A toy drone looks forward through this piece, which holds its camera and fills the gap between the two body shells. Sizes are in millimetres, from the floor under the aircraft's centre, with the nose toward -x.
- Camera: body 8 x 8 x 3.5, with a lens barrel 5 across and 1.5 long. Its axis lies along x at z 12.7. It goes in from behind, and its flex leaves rearward.
- The upper shell's gap is 15.8 wide at z 12.
- The lower shell's front wall has a seat for the part, 16 wide, with an arched floor of radius 13.1 whose lowest point is at z 5.05. On either side of the seat the wall's inner face is at x -17.9, and keeps the part from slipping out forward.
- The shells close on the part with four pins from above (y ±8.8) and four from below (y ±10.15). Centred on z 10.7, the gaps between them are 1.30 at x -17.1 and 1.19 at x -13.2.
- Two walls of the lower shell stand behind it at x -12.5.
- A 0.5 radio aerial curls round the camera inside, so the part mustn't screen it.
- The view stays clear and free of glare.

An aerial inside rules out metal or a metallised surface, and glare calls for black, so this is plain black ABS. I mould it along the camera's axis, which forms the lens opening, the pocket and the hollow in one straight pull.

The barrel is 15.7 mm wide, so it just clears the upper shell's gap. In front, four stepped rings widen from 7.4 to 12.8 mm. Each step goes 0.9 mm outward for 0.6 mm forward, so the rings stay out of a wide view. The lens has a 5.3 mm opening.

The camera sits in an 8.2 mm pocket for glue. Four short walls form it and its corners stay open, which leaves the aerial a way round.

Two side ears, 1.4 mm thick in front and thinner toward the back, lie between the pins. They are 0.08 mm thicker than the gaps, so the pins pinch them and the nose can't rattle.

CAD program (FreeCAD, mm):

```python
"""Nose."""

import math

import FreeCAD as App
import Part
from FreeCAD import Vector

WALL = 1
DRAFT = math.tan(math.radians(1))
BORE_DRAFT = math.tan(math.radians(0.8))
CLEAR = 0.1
NOTCH_X = -12.3
NOSE_X, NOSE_SEAM, NOSE_BACK, NOSE_Z = -23.7, -17.9, -12.5, 12.7
NOSE_W, NOSE_H, NOSE_FLAT, NOSE_CORNER, NOSE_SEAM_STEP = 15.7, 15.1, 9.8, 1.2, 0.1
NOSE_RINGS, NOSE_STEP = (12.8, 11, 9.2, 7.4), 0.6
EAR_Y, EAR_T, EAR_Z = 10.3, 1.4, 10.7
CAMERA_W = 8
CAMERA_L = 3.5
LENS_D = 5
POCKET_WALL, POCKET_SIDE = 1.1, 5  # four short walls; the handset's aerial passes the open corners
CAMERA_X = NOSE_X + len(NOSE_RINGS) * NOSE_STEP + WALL + 0.6


def turned(profile):
    """A profile of (r, z) revolved about z."""
    points = [Vector(r, 0, z) for r, z in profile]
    face = Part.Face(Part.makePolygon(points + points[:1]))
    return face.revolve(Vector(0, 0, 0), Vector(0, 0, 1), 360)


def ear_half(x):
    """Half the thickness of the nose's ears, which taper toward its back."""
    return EAR_T / 2 - BORE_DRAFT * (x - NOSE_SEAM)


def ear_section(x):
    """The section of both ears at x."""
    y, z = EAR_Y + ear_half(x) - EAR_T / 2, ear_half(x)
    corners = [(-y, -z), (y, -z), (y, z), (-y, z), (-y, -z)]
    return Part.makePolygon([Vector(x, u, EAR_Z + v) for u, v in corners])


def nose_section(x, inset=0):
    """The barrel's section at x: flat sides, arched top and bottom."""
    y, corner, crown = NOSE_W / 2 - inset, NOSE_FLAT / 2 - 0.55 * inset, NOSE_H / 2 - inset
    radius = max(NOSE_CORNER - inset, 0.3)
    rise = crown - corner
    arch = (y**2 + rise**2) / (2 * rise)  # radius of the arched top
    centre = crown - arch

    # the rounded corner: its ends on the flat and on the arch, and its middle
    flat = centre + math.sqrt((arch - radius) ** 2 - (y - radius) ** 2)
    angle = math.atan2(flat - centre, y - radius)
    end_y, end_z = arch * math.cos(angle), centre + arch * math.sin(angle)
    mid_y, mid_z = y - radius + radius * math.cos(angle / 2), flat + radius * math.sin(angle / 2)

    def at(u, v):
        return Vector(x, u, NOSE_Z + v)

    curves = [
        Part.LineSegment(at(y, -flat), at(y, flat)),
        Part.Arc(at(y, flat), at(mid_y, mid_z), at(end_y, end_z)),
        Part.Arc(at(end_y, end_z), at(0, crown), at(-end_y, end_z)),
        Part.Arc(at(-end_y, end_z), at(-mid_y, mid_z), at(-y, flat)),
        Part.LineSegment(at(-y, flat), at(-y, -flat)),
        Part.Arc(at(-y, -flat), at(-mid_y, -mid_z), at(-end_y, -end_z)),
        Part.Arc(at(-end_y, -end_z), at(0, -crown), at(end_y, -end_z)),
        Part.Arc(at(end_y, -end_z), at(mid_y, -mid_z), at(y, -flat)),
    ]
    return Part.Wire([c.toShape() for c in curves])


def along_x(shape, x):
    """The shape set on the camera's axis at x, with its z toward the tail."""
    place = App.Placement(Vector(x, 0, NOSE_Z), App.Rotation(Vector(0, 1, 0), 90))
    return shape.transformed(place.toMatrix())


def nose_skin():
    front = Part.makeLoft([nose_section(NOSE_X, 2 * DRAFT * (NOSE_SEAM - NOSE_X)), nose_section(NOSE_SEAM)], True, True)
    front = front.makeFillet(0.3, [e for e in front.Edges if abs(e.CenterOfMass.x - NOSE_X) < 0.01])
    back = Part.makeLoft([nose_section(NOSE_SEAM, NOSE_SEAM_STEP), nose_section(NOSE_BACK, NOSE_SEAM_STEP + BORE_DRAFT * (NOSE_BACK - NOSE_SEAM))], True, True)
    # the ears, clamped between the shells
    ears = Part.makeLoft([ear_section(NOSE_SEAM), ear_section(NOSE_BACK)], True, True)
    skin = front.fuse(back).removeSplitter().fuse(ears).removeSplitter()
    for step, d in enumerate(NOSE_RINGS, 1):
        skin = skin.cut(along_x(Part.makeCylinder(d / 2, step * NOSE_STEP), NOSE_X))
    return skin.cut(along_x(Part.makeCylinder(LENS_D / 2 + 0.15, CAMERA_X - NOSE_X), NOSE_X))


def nose_room():
    """The hollow behind the stepped rings, with the camera's square pocket"""
    front, depth, seat = NOSE_X + WALL + NOSE_STEP, len(NOSE_RINGS) * NOSE_STEP, CAMERA_W + 2 * CLEAR
    room = Part.makeLoft([nose_section(front, WALL + 0.35), nose_section(NOTCH_X, WALL + 0.23)], True, True)
    rings = turned([(0, 0), (NOSE_W / 2 + 2, 0), (NOSE_W / 2 + 2, WALL + NOSE_STEP + 0.1), (NOSE_RINGS[0] / 2 + 0.3, WALL + NOSE_STEP + 0.1), (NOSE_RINGS[-1] / 2 + 0.3, depth + WALL + 0.1), (0, depth + WALL + 0.1)])
    room = room.cut(along_x(rings, NOSE_X))

    length, height = seat + 2 * POCKET_WALL, CAMERA_X - NOSE_X + 1.8
    walls = []
    for a, b in ((length, POCKET_SIDE), (POCKET_SIDE, length)):
        bar = Part.makeBox(a, b, height, Vector(-a / 2, -b / 2, 0))
        walls.append(bar.makeFillet(POCKET_WALL / 2, [e for e in bar.Edges if e.BoundBox.ZLength > height / 2]))
    room = room.cut(along_x(walls[0].fuse(walls[1]).removeSplitter(), NOSE_X))

    pocket = Part.makeBox(seat, seat, CAMERA_L, Vector(-seat / 2, -seat / 2, 0))
    return room.fuse(along_x(pocket, CAMERA_X)).removeSplitter()


nose = nose_skin().cut(nose_room()).removeSplitter()

result = nose
Part.show(result)
```
